Where a flat three-wire lead leaves a small servo, something must keep dust out, stop the lead from being pulled off its solder joints and spare it a sharp bend at the wall. The lead is 4.5 x 1.5 mm. The wall is 1.4 mm thick, with a notch 6.4 mm wide and 3.2 mm high that a cover closes from below. Inside, 1.3 mm is free between the wall and a circuit board. Outside, the servo has to be tilted through a tight frame opening with its lead on, so close to the wall the part should hardly stand above or below the notch. The lead may be glued in. The servo vibrates in use. Quantity: 12,000 a year.

Sealing and easing a bend both ask for rubber. NBR moulds well and withstands grease.

- The neck is 6.7 x 3.5 mm, 0.3 mm over the notch each way, so closing the cover squeezes it onto the lead.
- The inner collar is 8.0 x 4.8 mm and 1 mm thick. It bears on the inside of the wall when someone pulls the lead, and fits the 1.3 mm before the board.
- The outer collar is also 8.0 mm wide but only 3.5 mm high. It covers the notch's sides and stays out of the way when the servo is tilted in.
- A sleeve 3 mm long, slightly tapered, spreads the bend beyond the wall.
- The bore is a slot of 4.3 x 1.3 mm, 0.2 mm under the lead, which is pulled in and bonded over the whole length. Without the bond, the lead could slide through while the collar held.

The part in CadQuery (millimetres):

```python
"""Grommet."""

import cadquery as cq

length = 40
void_l = 37.2
wire_d, notch_w, notch_h = 1.5, 6.4, 3.2
collar, collar_t, sleeve_l, squeeze, lead_grip = 0.8, 1, 3, 0.3, 0.2


def rounded_rect(width, height, radius):
    return cq.Sketch().rect(width, height).vertices().fillet(radius)


def grommet_bore():
    """Smaller than the lead, which is pulled in and bonded with cyanoacrylate over the whole length."""
    return (
        cq.Workplane("YZ")
        .slot2D(3 * wire_d - lead_grip, wire_d - lead_grip)
        .extrude(8, both=True)
    )


def grommet_body():
    """A neck that notch and bottom cover squeeze onto the lead, a collar inside that takes its pull, and a tapered sleeve; x = 0 is the outside of the wall.
    The outer collar stands out only sideways, so that it clears the frame."""
    neck_l = (length - void_l) / 2
    neck = cq.Workplane("YZ").rect(notch_w + squeeze, notch_h + squeeze).extrude(-neck_l)
    inner_collar = (
        cq.Workplane("YZ", origin=(-neck_l - collar_t, 0, 0))
        .placeSketch(rounded_rect(notch_w + 2 * collar, notch_h + 2 * collar, 0.6))
        .extrude(collar_t)
    )
    outer_collar = (
        cq.Workplane("YZ")
        .placeSketch(rounded_rect(notch_w + 2 * collar, notch_h + squeeze, 0.4))
        .extrude(collar_t)
    )
    lean = 0.15
    sleeve = (
        cq.Workplane("YZ", origin=(collar_t, 0, 0))
        .placeSketch(
            rounded_rect(notch_w, notch_h, 1.2),
            rounded_rect(notch_w - 2 * lean, notch_h - 2 * lean, 1.2).moved(
                cq.Location(cq.Vector(0, 0, sleeve_l))
            ),
        )
        .loft()
    )
    return neck.union(inner_collar).union(outer_collar).union(sleeve)


result = grommet_body().cut(grommet_bore())
```
